- Carries the two arms of a tipping tray and makes them swing as one.
- Datum: the shaft's middle; positions along its axis, rear positive, mm.
- Bearings: 12 bore, 5 wide, outer faces at ±53.1; shoulders against them up to 14.6 across. The rear one locates the shaft both ways with a standard 12 mm circlip. The front one must leave it free to grow.
- Arms: 8 thick, 14 bore, centred at ±30, pushed on from the ends against a stop. A 4 mm spring pin goes through each arm and the shaft, both in the same direction.
- At the rear arm: 12 N m of bending. From there 14 N m of torque passes to the front arm.
- Swing: 71°, once per parcel.
- Quantity: 3,000 a year, for indoor use.

The diameters step down from the middle: 16 mm between the arms, 14 under them, 12 in the bearings. Each arm slides over the journal and stops at the 16 mm shoulder, which sets the arms' spacing without a jig or spacers.

The weakest place is the rear pin's hole in the 14 mm seat. Its section modulus is about π x 14³ / 32 - 4 x 14² / 6 = 139 mm³, so 12 N m gives 86 MPa. The torque adds 14,000 / 408 = 34 MPa of shear, about 105 MPa together. C45 carries that with room to spare.

The shaft is turned from both ends. Journals and arm seats are ground in one holding, so that they share an axis. Both pin holes are drilled in one jig, because an angle between them would twist the tray.

At the rear, a shoulder and a circlip groove hold the bearing between them. At the front, the shoulder stands 1 mm short of the bearing, and the shaft can float.

The part in OpenSCAD (millimetres):

```openscad
// Hinge shaft. It lies along z with its middle at the origin; z points to the front, so the brief's positions change sign here.

$fn = 96;
eps = 0.01;

ARM_YS = [-55, -115];
HINGE_BEARING = [12, 14.6, 21, 5];  // F6801
HINGE_FLANGE = [23, 1.1];
CIRCLIP_D = 11.5;  // DIN 471: groove, its width
CIRCLIP_SLOT = 1.1;
LEAD_IN = 0.5;
SLIP = 0.02;
ARM_T = 8;
CROSS_PIN_D = 4;
FRAME_W = 104;
FRAME_Y = (ARM_YS[0] + ARM_YS[1]) / 2;
SHAFT_D = HINGE_BEARING[0];
SHAFT_SEAT_D = 14;
SHAFT_BODY_D = 16;
SHAFT_L = 114;
HINGE_HALF = FRAME_W / 2 + HINGE_FLANGE[1];  // to the bearings' outer faces
CIRCLIP_AT = HINGE_HALF + 0.05;  // shoulder and circlip locate the shaft in the rear bearing; it floats in the front one
SHAFT_FLOAT = 1;

function reverse(points) = [for (i = [len(points) - 1 : -1 : 0]) points[i]];

// Journal and arm seat from one end, as (radius, z): the front with way 1, the rear with -1.
function shaft_profile(way) =
    let (
        c = LEAD_IN,
        journal = (SHAFT_D - SLIP) / 2,
        seat = (SHAFT_SEAT_D - SLIP) / 2,
        end = SHAFT_L / 2,
        bearing = HINGE_HALF - HINGE_BEARING[3] - (way > 0 ? SHAFT_FLOAT : 0),
        arm = ARM_YS[0] - FRAME_Y - ARM_T / 2
    )
    [
        [journal - c, way * end],
        [journal, way * (end - c)],
        [journal, way * bearing],
        [seat - 0.3, way * bearing],
        [seat, way * (bearing - 1)],
        [seat, way * arm],
        [SHAFT_BODY_D / 2, way * arm]
    ];

module make_ring(bore, outside, width) {
    difference() {
        cylinder(d = outside, h = width);
        translate([0, 0, -eps])
            cylinder(d = bore, h = width + 2 * eps);
    }
}

module shaft() {
    difference() {
        rotate_extrude()
            polygon(concat(
                [[0, -SHAFT_L / 2]],
                shaft_profile(-1),
                reverse(shaft_profile(1)),
                [[0, SHAFT_L / 2]]
            ));

        // DIN 471 groove
        translate([0, 0, -CIRCLIP_AT - CIRCLIP_SLOT])
            make_ring(CIRCLIP_D, SHAFT_D + 1, CIRCLIP_SLOT);

        for (y = ARM_YS)
            translate([0, 0, y - FRAME_Y])
                rotate([0, 90, 0])
                    cylinder(d = CROSS_PIN_D, h = 2 * SHAFT_D, center = true);
    }
}

shaft();
```
